- Front half of a round robot's rim: feels contact, carries the camera, lets sensors look out.
- Datum: robot centre on the floor; y forward, z up.
- Moves back 4 mm and rocks 0.9°. Rides on a shelf at z 65.7; a strip screwed on at z 22 traps it.
- Strip: six 2.2 mm tapping screws at radius 162, 10°, 45.4° and 89° each side of the nose; ridges 1 mm high, at radius 163.3 to 164.2, key it to the rim.
- Clears the shell's brow (radius 144) and the top plate (z 78) at full travel.
- Guides: two blind slots along the rim, 4.5 deep from the shelf, at radius 154, 32° each side of the nose. Each is 3.4 wide and swept 4 mm straight back for the stroke, which makes it 6.8 wide in all and 12.7 from side to side.
- Lens cover 34 mm across at y 162, z 72, facing 8° up; camera bracket screws at x ±22.5, y 153, z 72.
- Six sensors look out at z 35.6 to 44.6, 17.5°, 38° and 78.5° each side, each with a light barrier between lamp and receiver; a dark window covers them.
- Return spring up to 3.5 N; knocks of 0.13 J.
- At most 365 mm across.
- 60,000 a year.

A large, thin, knocked shell with many details is a job for injection-moulded ABS, here with a 2.5 mm wall. The outer radius is 165 mm and the rim runs from z 22 to 82.

The top lip's underside has 0.3 mm of play over the shelf, so the bumper slides without jamming. Its inner edge, at radius 152, leaves about 8 mm to the brow and still about 4 mm when pushed in. In the middle a tongue runs back to y 121.5, 0.8 mm above the plate, and carries a hood that widens toward the lens. The camera sits under it and moves with the bumper, so no gap opens before the lens.

Two blades, about 3 mm thick and 14 long, drop into the slots and guide the stroke.

A recess at radius 163.5, from z 32 to 51, takes the dark window. Behind it each sensor has two openings with a bar between, which carries the light barrier on to the window. Three side cores form recess, openings and lens seat. The ends lean 3° so that the mould shuts cleanly.

CAD program (CadQuery, mm):

```python
"""Bumper."""

import math
import cadquery as cq

SIDES = (1, -1)
DRAFT = 0.6
LEAN = 3
COVE = 1.2
PILOT, BOSS = 1.75, 5  # tapping screws
PCB = 1.6
CHINE = 22
SHELF_Z = 65.7
BUMPER_R, BUMPER_WALL, BUMPER_TOP, BUMPER_KNEE = 165, 2.5, 82, 56
BUMPER_END = -2
LIP_R, LIP_Z, TONGUE_Z, TONGUE_TIP, TONGUE_R, TONGUE_FLARE = 152, 66, 78.8, 121.5, 15, 26
HOOD_Z, HOOD = 68, [(126, 12.6), (144, 19.9), (164, 25.8)]  # axis of the camera hood; y and radius along it
LENS_Y, LENS_Z, LENS_TILT, LENS_D, LENS_SEAT = 162, 72, 8, 34, 1.3
CAMERA_EARS = (22.5, 153)
BAND_R, BAND_Z, BAND_END = 163.5, (32, 51), 17
STRIP_SCREW_R = 162
STRIP_SCREWS = (1, 44.6, 80)
RIDGE_R, RIDGE_W, RIDGE_H, RIDGE_ARCS = 164.2, 0.9, 1, [(4, 43), (46, 78), (82, 98), (102, 134), (137, 176)]
BLADE_R = 154
BLADE_AT = 58
BLADE_T = 3
BLADE_L = 14
EYES = [11.5, 52, 72.5]
EYE_Z = 34
EYE_L = 29
EYE_FIN = 5.7


def polar(r, angle, at=(0, 0)):
    return at[0] + r * math.cos(math.radians(angle)), at[1] + r * math.sin(math.radians(angle))


def heading(a, b):
    return math.degrees(math.atan2(b[1] - a[1], b[0] - a[0]))


def turn(point, angle, at=(0, 0)):
    """A point given in a frame that stands at `at` and is turned by angle."""
    return polar(math.hypot(*point), heading((0, 0), point) + angle, at)


def both(*points):
    return [(s * x, y) for s in SIDES for x, y in points]


def fan(angles):
    return [*angles, *(180 - a for a in angles)]


STRIP_HOLES = [polar(STRIP_SCREW_R, a) for a in fan(STRIP_SCREWS)]
LENS = cq.Plane((0, LENS_Y, LENS_Z), (-1, 0, 0), (0, *polar(1, LENS_TILT)))


def spread(height, slope=DRAFT):
    """How far a drafted side moves over a height."""
    return height * math.tan(math.radians(slope))


def block(x0, x1, y0, y1, z0, z1):
    middle = ((x0 + x1) / 2, (y0 + y1) / 2, (z0 + z1) / 2)
    return cq.Workplane(origin=middle).box(abs(x1 - x0), abs(y1 - y0), abs(z1 - z0))


def pins(d, centres, z0, z1, slope=DRAFT):
    """Round pins from z0 to z1, narrowing on the way by the draft; a negative one widens them."""
    height = abs(z1 - z0)
    direction = cq.Vector(0, 0, 1 if z1 > z0 else -1)
    return cq.Workplane(obj=cq.Compound.makeCompound([
        cq.Solid.makeCone(d / 2, d / 2 - spread(height, slope), height, cq.Vector(x, y, z0), direction)
        for x, y in centres
    ]))


def pilots(centres, face, floor):
    """Cored holes for tapping screws."""
    return pins(PILOT + 0.08, centres, face, floor, 0.75)


def before_lens(offset):
    """What lies in front of a plane parallel to the lens."""
    return cq.Workplane(LENS).workplane(offset=offset).rect(100, 100).extrude(50)


def arc_wall(r, start, end, t, z0, z1):
    middle = (start + end) / 2
    return (
        cq.Workplane(origin=(0, 0, z0))
        .moveTo(*polar(r, start))
        .threePointArc(polar(r, middle), polar(r, end))
        .lineTo(*polar(r - t, end))
        .threePointArc(polar(r - t, middle), polar(r - t, start))
        .close()
        .extrude(z1 - z0)
    )


def opening_edge(t, grow, z):
    """The bumper's inner edge from above, with its tongue; t inside the wall, and grown by the draft."""
    tip = 0, TONGUE_TIP + TONGUE_R
    # the straight ends of the edge, and the angles at which the roundings meet the lip's circle
    normal = heading((LIP_R + 8, -10), (LIP_R - 4, 18.5)) - 90
    reach = (LIP_R - 4 + t) * math.cos(math.radians(normal)) + 18.5 * math.sin(math.radians(normal))
    a = normal - math.degrees(math.acos((reach + 25 - t) / (LIP_R + 25)))
    flare = TONGUE_R + 9 - tip[1] * math.sin(math.radians(TONGUE_FLARE))
    b = math.degrees(math.acos(flare / (LIP_R - 9))) - TONGUE_FLARE
    side, corner = polar(LIP_R + 25, a), polar(LIP_R - 9, b)

    t += grow
    foot = polar(25 - t, normal + 180, side)
    p = [
        polar(30, normal - 90, foot),
        foot,
        polar(25 - t, (normal + a) / 2 + 180, side),
        polar(LIP_R + t, a),
        polar(LIP_R + t, (a + b) / 2),
        polar(LIP_R + t, b),
        polar(9 + t, (b + 180 - TONGUE_FLARE) / 2, corner),
        polar(9 + t, 180 - TONGUE_FLARE, corner),
        polar(TONGUE_R - t, -TONGUE_FLARE, tip),
    ]
    q = [(-x, y) for x, y in p]
    return (
        cq.Workplane(origin=(0, 0, z))
        .moveTo(*p[0])
        .lineTo(*p[1])
        .threePointArc(p[2], p[3])
        .threePointArc(p[4], p[5])
        .threePointArc(p[6], p[7])
        .lineTo(*p[8])
        .threePointArc((0, TONGUE_TIP + t), q[8])
        .lineTo(*q[7])
        .threePointArc(q[6], q[5])
        .threePointArc(q[4], q[3])
        .threePointArc(q[2], q[1])
        .lineTo(*q[0])
        .close()
        .val()
    )


def bumper_opening(t, z0, z1=95):
    """What cuts the opening inside the bumper's edge, widening upward."""
    edges = [opening_edge(t, 0, z0), opening_edge(t, spread(z1 - z0), z1)]
    return cq.Workplane(obj=cq.Solid.makeLoft(edges, True))


def bumper_wall(t):
    """The bumper's outer face as a full body, t inside."""
    r = BUMPER_R - t
    top = (r - 3.9, BUMPER_TOP) if t == 0 else (r - 3.3, BUMPER_TOP - 2.2)
    profile = (
        cq.Sketch()
        .segment((0, CHINE - t), (r + 0.01 * t, CHINE - t))
        .segment((r - 0.4, BUMPER_KNEE))
        .arc((r - 1.35, 69), top)
        .segment((0, top[1]))
        .close()
        .assemble()
    )
    if t == 0:
        profile = profile.vertices(">(1,10,0)").fillet(3.5)
    return (
        cq.Workplane(cq.Plane((0, 0, 0), (0, -1, 0), (-1, 0, 0)))
        .placeSketch(profile)
        .revolve(360, (0, 0, 0), (0, 1, 0))
    )


def bumper_corners():
    """What rounds the bumper's ends, seen from above."""
    r, y = BUMPER_R, BUMPER_END
    arc = cq.Edge.makeThreePointArc(
        cq.Vector(r - 1.9, y - 0.5, 0), cq.Vector(r - 0.6, y + 3, 0), cq.Vector(r + 0.3, y + 9, 0)
    )
    centre = arc.arcCenter()
    return (
        block(r - 5, r + 5, y - 0.5, y + 9, CHINE, BUMPER_TOP)
        .cut(pins(2 * arc.radius(), [(centre.x, centre.y)], CHINE, BUMPER_TOP))
        .mirror("YZ", union=True)
    )


def bumper_ends(t):
    """What lies behind the bumper's ends, which sweep down from the top."""
    y = BUMPER_END + t
    knee = polar(41, 90 - LEAN, (y, CHINE - 1))  # the end leans
    foot = [(-170, CHINE - 1), (y, CHINE - 1), knee] if t == 0 else [(-170, LIP_Z), (y + 2.9, LIP_Z)]
    return (
        cq.Workplane("YZ")
        .polyline(foot)
        .threePointArc((y + 8, 75.2 - 0.7 * t), (y + 28, BUMPER_TOP + 0.7 - t))
        .lineTo(y + 28, 95)
        .lineTo(-170, 95)
        .close()
        .extrude(170, both=True)
    )


def under_tongue():
    """The gap in the bumper's lip, up to the tongue."""
    height = TONGUE_Z - (LIP_Z - 1)
    wider = 2 * spread(height, LEAN)
    return (
        cq.Workplane(origin=(0, 142.5, LIP_Z - 1))
        .rect(62 + wider, 55 + wider)
        .extrude(height, taper=LEAN)
        .intersect(pins(2 * LIP_R + 8, [(0, 0)], TONGUE_Z, LIP_Z - 1, -LEAN))
    )


def camera_hood(t):
    """The hood over the camera, t inside its wall."""
    (y0, r0), (y1, r1), (y2, r2) = HOOD
    return (
        cq.Workplane(origin=(0, 0, HOOD_Z))
        .moveTo(0, y0)
        .lineTo(r0 - t, y0)
        .threePointArc((r1 - t, y1), (r2 - t, y2))
        .lineTo(0, y2)
        .close()
        .revolve(360, (0, 0, 0), (0, 1, 0))
        .intersect(pins(2 * (LENS_Y + 0.3 - 1.5 * t), [(0, 0)], TONGUE_Z - 3 - t / 2, 100, 3))
        .cut(before_lens(-1.5 * t))
    )


def lens_seat():
    r = LENS_D / 2 + 0.15
    return (
        cq.Workplane(cq.Plane(LENS.origin, -LENS.yDir, (1, 0, 0)))
        .polyline([(0, -4.5), (r - 3.2, -4.5), (r - 2.6, -LENS_SEAT), (r, -LENS_SEAT), (r + 1.2, 5.5), (0, 5.5)])
        .close()
        .revolve(360, (0, 0, 0), (0, 1, 0))
    )


def eye_openings():
    """Openings behind the dark band, three at the right and three at the left from the side forward. A bar in each carries the fin's light barrier on to the band."""
    z, openings = (EYE_Z + PCB, EYE_Z + PCB + 9), []
    for s in SIDES:
        for k, a in enumerate(EYES):
            for span in ((-EYE_L / 2, EYE_FIN - 1), (EYE_FIN + 1, EYE_L / 2 - 1)):
                (x0, y0), (x1, y1) = [turn((x, math.sqrt(BAND_R ** 2 - x * x)), s * (a - 90)) for x in span]
                if k:
                    openings.append(block(x0, x1, y0 - 20, y0 + 20, *z))
                else:
                    openings.append(block(0.95 * x0, 1.1 * x0, y0, y1, *z))
    return openings


def ridges(t):
    """The ridges that hold the strip against a knock; with t, their grooves under the bumper's wall."""
    return [arc_wall(RIDGE_R + t, a - t, b + t, RIDGE_W + 2 * t, CHINE, CHINE + RIDGE_H + t) for a, b in RIDGE_ARCS]


def blade_slots():
    """Solid pads for the blades, hanging from the top."""
    height = BUMPER_TOP - 2 - (SHELF_Z - 4)
    length, width, narrower = BLADE_L + 0.3, BLADE_T + 0.3, 2 * spread(height)
    plane = cq.Plane((*polar(BLADE_R, BLADE_AT), BUMPER_TOP - 2), (*polar(1, BLADE_AT + 90), 0), (0, 0, -1))
    return (
        cq.Workplane(plane)
        .slot2D(length, width)
        .workplane(offset=height)
        .slot2D(length - narrower, width - narrower)
        .loft(ruled=True)
        .mirror("YZ", union=True)
    )


def make_bumper():
    top = (
        block(-190, 190, -10, 190, CHINE - 1, BUMPER_TOP)
        .cut(bumper_opening(0, LIP_Z - 2))
        .faces(">Z")
        .edges("not (|X or |Y)")
        .fillet(1.8)
    )
    seat = (
        cq.Workplane(cq.Plane((0, 155, 95), (1, 0, 0), (0, 0, -1)))
        .rect(39, 30)
        .extrude(95 - (BAND_Z[1] + 2), taper=DRAFT)
        .intersect(before_lens(-3.4))
    )
    hollow = (
        bumper_wall(BUMPER_WALL)
        .cut(bumper_opening(2, LIP_Z))
        .cut(block(-170, 170, -170, 8, 74, 95))  # the coves end behind the bumper's ends
        .faces(">Z")
        .edges("not |X")
        .fillet(COVE)
        .cut(bumper_ends(2.2))
        .union(camera_hood(2.2))
        .union(under_tongue())
        .cut(seat)
    )
    bumper = (
        bumper_wall(0)
        .intersect(top)
        .union(camera_hood(0))
        .cut(bumper_ends(0))
        .cut(bumper_corners())
        .cut(hollow)
    )
    inside = bumper_wall(1.2).cut(bumper_ends(1)).cut(bumper_ends(0))
    columns = inside.intersect(pins(4.3, STRIP_HOLES, CHINE, BUMPER_TOP - 2, -0.5))  # screw columns
    bumper = bumper.union(columns).cut(pilots(STRIP_HOLES, CHINE, CHINE + 9))
    for groove in ridges(0.1):
        bumper = bumper.cut(groove)
    bumper = bumper.union(blade_slots())

    ears, root = both(CAMERA_EARS), BUMPER_TOP - 1.9
    bumper = (
        bumper.union(pins(BOSS + abs(LENS_Z - root) / 50, ears, root, LENS_Z))
        .cut(pilots(ears, LENS_Z, BUMPER_TOP - 3))
        .cut(lens_seat())
    )

    band = block(-170, 170, BAND_END, 170, *BAND_Z).cut(
        cq.Workplane(origin=(0, 0, BAND_Z[0])).circle(BAND_R).extrude(BAND_Z[1] - BAND_Z[0])
    )
    bumper = bumper.cut(band)
    for opening in eye_openings():
        bumper = bumper.cut(opening)
    return bumper


result = make_bumper()
```
